This part joins the four motors of a 60 g quadcopter and carries its battery underneath. Datum: the craft's centre, on the pack's top face; nose toward −y.

- Motors stand on top at (±32.5, ±26.5), axes vertical. Each has three M1.4 threads, 1.8 mm deep, on a 6.6 mm circle, one pointing outward; its 2.6 mm shaft clip must be reachable from below.
- Pack: 24.5 mm wide, 52 mm long in y, 10 mm high, 29 g, soft-cased. A round 1.2 mm rubber band holds it, passing over this part at y = ±25.5.
- An upper frame stands on top, held by 2 mm countersunk wood screws from below at (±11.2, −15) and (±12.8, 13.7).
- A USB plug with a 10.6 × 8.5 mm grip, turned 45°, passes upward at (2.3, 0).
- The camera's 5 × 2.4 mm plug, above this part at (−0.8, −7.2) and turned 45° the other way, must be reachable from below.
- Each motor lifts with 0.7 N. A 15 N knock on one, up or down, must leave no bend.
- Air up to 35 °C.
- 250 a year, without tooling.

The 15 N knock sizes the arms. I print the part in PA12 powder, pads up: it is tough, needs no mould, and the powder supports shapes on the underside.

The plate is 2.5 mm thick, so an M1.4 × 4 screw gets 1.5 mm of thread in the motor. Arms taper from 7 to 3 mm wide. At the arm's largest lightening hole, 18.5 mm from the motor, a flat arm would see 83 N/mm², against a yield of about 45. A keel below, 3 mm deep at the root and 1 mm at the tip, brings that to about 21. The holes stop at the keel.

Two lips, 3 mm deep and 25 mm apart, centre the pack. Screw heads sink 0.8 mm so they can't touch its soft face. A 1 mm groove across each end keeps the band in place. The 20 mm square window clears the turned USB grip by about 1 mm, and the front corner of the camera's plug by only 0.2 mm; on its soft leads that plug can pass nearer the middle. A 3 mm hole in each pad gives access to the shaft clip.

CAD program (CadQuery, mm):

```python
"""Bottom frame. The cross that carries motors and pack; the pack's bed is z = 0."""

import math
import cadquery as cq

MOTOR_X, MOTOR_Y = 32.5, 26.5  # a wide X, 84 across the corners
ARM_LENGTH = math.hypot(MOTOR_X, MOTOR_Y)
PACK_W = 24.5
BAND_Y = 25.5
PLATE_T = 2.5
BODY_W, BODY_L, BODY_BLEND = 29.6, 46, 2
HORN_X, HORN_Y, HORN_R = 12.5, 22.6, 3
TONGUE_W, TONGUE_END = 12.6, 27.3
GROOVE_W, GROOVE_DEPTH = 1.4, 1  # for the band
ARM_ROOT, ARM_ROOT_W, ARM_TIP, ARM_TIP_W = 15, 7, 39, 3
PAD_LOBE_R = 2.2
KEEL = [(ARM_ROOT, ARM_ROOT_W, 4.6, 3), (ARM_TIP, ARM_TIP_W, 2.2, 1)]
BED_W, LIP_H, LIP_W, LIP_L, LIP_LEAD = PACK_W + 0.5, 3, 1.3, 22, 0.4  # a lip at each side keeps the pack centred and ties the keels together
ARM_HOLES = [(23.4, -0.4, 1.8, 90), (26.6, 0.35, 1.6, -90), (29.6, -0.3, 1.3, 90), (33.2, 0, 1.1, 0)]  # along, across, radius, turn
ROOT_HOLE_AT, ROOT_HOLE_R, ROOT_HOLE_TURN = (16.1, -11.8), 1.3, 100  # beside each front post
WINDOW_W, WINDOW_L, WINDOW_R = 20, 20, 4  # passes a micro-B plug's 10.6 x 8.5 grip and the camera's plug
END_WINDOW_Y, END_WINDOW_R, END_WINDOW_PITCH = 16.5, 3.6, 5
MOTOR_PCD, MOTOR_HOLE, CLIP_HOLE = 6.6, 1.7, 3  # 11xx motor face, 3 x M1.4 on 6.6
WOOD_HOLE = 2.4
WOOD_SINK = 4.2
WOOD_RECESS = 0.8  # the screws' heads lie this far from the pack's soft face
POSTS = {
    -1: ((8.2, 12.3), (11.2, 15), [(8.2, 13.8), (10.5, 11.8), (13.2, 11.5), (15.3, 12.9), (12.1, 17.9), (8.2, 17)]),
    1: ((9.5, 10.5), (12.8, 13.7), [(9.5, 13), (11.2, 11.2), (13.8, 10.1), (16.5, 11.4), (14.8, 15.6), (10, 16.8)]),
}
QUADRANTS = [(1, -1), (-1, -1), (-1, 1), (1, 1)]
ARM_TURNS = [math.degrees(math.atan2(sy * MOTOR_Y, sx * MOTOR_X)) for sx, sy in QUADRANTS]


def pad_holes():
    """Places of the twelve motor screws."""
    places = []
    for turn in ARM_TURNS:
        for k in range(3):
            arm_angle, hole_angle = math.radians(turn), math.radians(turn + 120 * k)
            places.append((
                ARM_LENGTH * math.cos(arm_angle) + MOTOR_PCD / 2 * math.cos(hole_angle),
                ARM_LENGTH * math.sin(arm_angle) + MOTOR_PCD / 2 * math.sin(hole_angle),
            ))
    return places


def post_holes():
    return [(sx * POSTS[sy][1][0], sy * POSTS[sy][1][1]) for sx, sy in QUADRANTS]


def triangle(x, y, radius, turn, corner_r):
    """A plate-thick triangle with rounded corners."""
    return (
        cq.Workplane("XY")
        .polygon(3, 2 * radius)
        .extrude(PLATE_T)
        .edges("|Z")
        .fillet(corner_r)
        .rotate((0, 0, 0), (0, 0, 1), turn)
        .translate((x, y, 0))
    )


keel_sections = [
    cq.Wire.makePolygon(
        [
            cq.Vector(along, -upper / 2, 0),
            cq.Vector(along, -lower / 2, -depth),
            cq.Vector(along, lower / 2, -depth),
            cq.Vector(along, upper / 2, 0),
        ],
        close=True,
    )
    for along, upper, lower, depth in KEEL
]
keel = cq.Workplane(obj=cq.Solid.makeLoft(keel_sections))

arm = (
    triangle(ARM_LENGTH, 0, MOTOR_PCD / 2 + 2 * PAD_LOBE_R, 0, PAD_LOBE_R)
    .union(
        cq.Workplane("XY")
        .polyline([(ARM_ROOT, -ARM_ROOT_W / 2), (ARM_TIP, -ARM_TIP_W / 2), (ARM_TIP, ARM_TIP_W / 2), (ARM_ROOT, ARM_ROOT_W / 2)])
        .close()
        .extrude(PLATE_T)
    )
    .edges("|Z")
    .filter(lambda e: ARM_ROOT < e.Center().x < ARM_TIP and abs(e.Center().y) < ARM_TIP_W / 2 + 0.2)
    .fillet(1)
)

arm_holes = cq.Workplane("XY")
for along, across, radius, turn in ARM_HOLES:
    arm_holes = arm_holes.add(triangle(along, across, radius, turn, 0.3))
root_hole = triangle(*ROOT_HOLE_AT, ROOT_HOLE_R, ROOT_HOLE_TURN, 0.4)

frame = (
    cq.Workplane("XY")
    .rect(BODY_W, BODY_L)
    .extrude(PLATE_T)
    .union(cq.Workplane("XY").rect(TONGUE_W, 2 * TONGUE_END).extrude(PLATE_T).edges("|Z").fillet(1))
    .union(
        cq.Workplane("XY")
        .rarray(2 * HORN_X, 1, 2, 1)
        .slot2D(2 * HORN_Y + 2 * HORN_R, 2 * HORN_R, 90)
        .extrude(PLATE_T)
    )
    .cut(cq.Workplane("XY").rarray(BODY_W + 2, 1, 2, 1).rect(2, 20).extrude(PLATE_T))
)
for turn in ARM_TURNS:
    frame = frame.union(arm.rotate((0, 0, 0), (0, 0, 1), turn))
frame = (
    frame.edges("|Z")
    .filter(lambda e: abs(abs(e.Center().x) - HORN_X - HORN_R) < 0.01 and 15 < abs(e.Center().y) < 20)
    .fillet(BODY_BLEND)
    .edges("|Z")
    .filter(lambda e: abs(abs(e.Center().x) - BODY_W / 2) < 0.01 and abs(e.Center().y) < 10)
    .fillet(2 * BODY_BLEND)
    .cut(cq.Workplane("XY").rect(WINDOW_W, WINDOW_L).extrude(PLATE_T).edges("|Z").fillet(WINDOW_R))
)
for turn in ARM_TURNS:
    frame = frame.union(keel.rotate((0, 0, 0), (0, 0, 1), turn))

lips = (
    cq.Workplane("XZ")
    .polyline([(-BODY_W / 2, 0), (-BED_W / 2 - LIP_W, -LIP_H), (BED_W / 2 + LIP_W, -LIP_H), (BODY_W / 2, 0)])
    .close()
    .extrude(LIP_L / 2, both=True)
)
bed = (
    cq.Workplane("XZ")
    .polyline([
        (-BED_W / 2, 0), (-BED_W / 2, LIP_LEAD - LIP_H), (-BED_W / 2 - LIP_LEAD, -LIP_H),
        (BED_W / 2 + LIP_LEAD, -LIP_H), (BED_W / 2, LIP_LEAD - LIP_H), (BED_W / 2, 0),
    ])
    .close()
    .extrude(TONGUE_END, both=True)
)
frame = frame.union(lips).cut(bed)

for turn in ARM_TURNS:
    frame = frame.cut(arm_holes.rotate((0, 0, 0), (0, 0, 1), turn))
frame = frame.cut(root_hole).cut(root_hole.mirror("YZ"))

windows = cq.Workplane("XY")
for side in (1, -1):
    for k in (-1, 0, 1):
        windows = windows.add(
            triangle(
                k * END_WINDOW_PITCH,
                side * (END_WINDOW_Y + (0.9 if k else -0.9)),
                END_WINDOW_R,
                side * (-90 if k else 90),
                0.6,
            )
        )
frame = (
    frame.cut(windows)
    .cut(cq.Workplane("XY").rarray(2 * MOTOR_X, 2 * MOTOR_Y, 2, 2).circle(CLIP_HOLE / 2).extrude(PLATE_T))
    .cut(cq.Workplane("XY").pushPoints(pad_holes()).circle(MOTOR_HOLE / 2).extrude(PLATE_T))
)

sink_seat = (0, 0, WOOD_RECESS - 0.1)
frame = (
    frame.cut(
        cq.Workplane("XY", origin=sink_seat)
        .pushPoints(post_holes())
        .circle(WOOD_SINK / 2)
        .extrude(-(WOOD_RECESS + LIP_H))
    )
    .copyWorkplane(cq.Workplane("YX", origin=sink_seat))
    .pushPoints([(y, x) for x, y in post_holes()])
    .cskHole(WOOD_HOLE, WOOD_SINK, 90)
)

# A groove across each tongue keeps the band.
frame = frame.cut(
    cq.Workplane("YZ")
    .pushPoints([(side * BAND_Y, PLATE_T) for side in (1, -1)])
    .slot2D(2 * GROOVE_DEPTH, GROOVE_W, 90)
    .extrude(TONGUE_W / 2, both=True)
)

result = frame
```
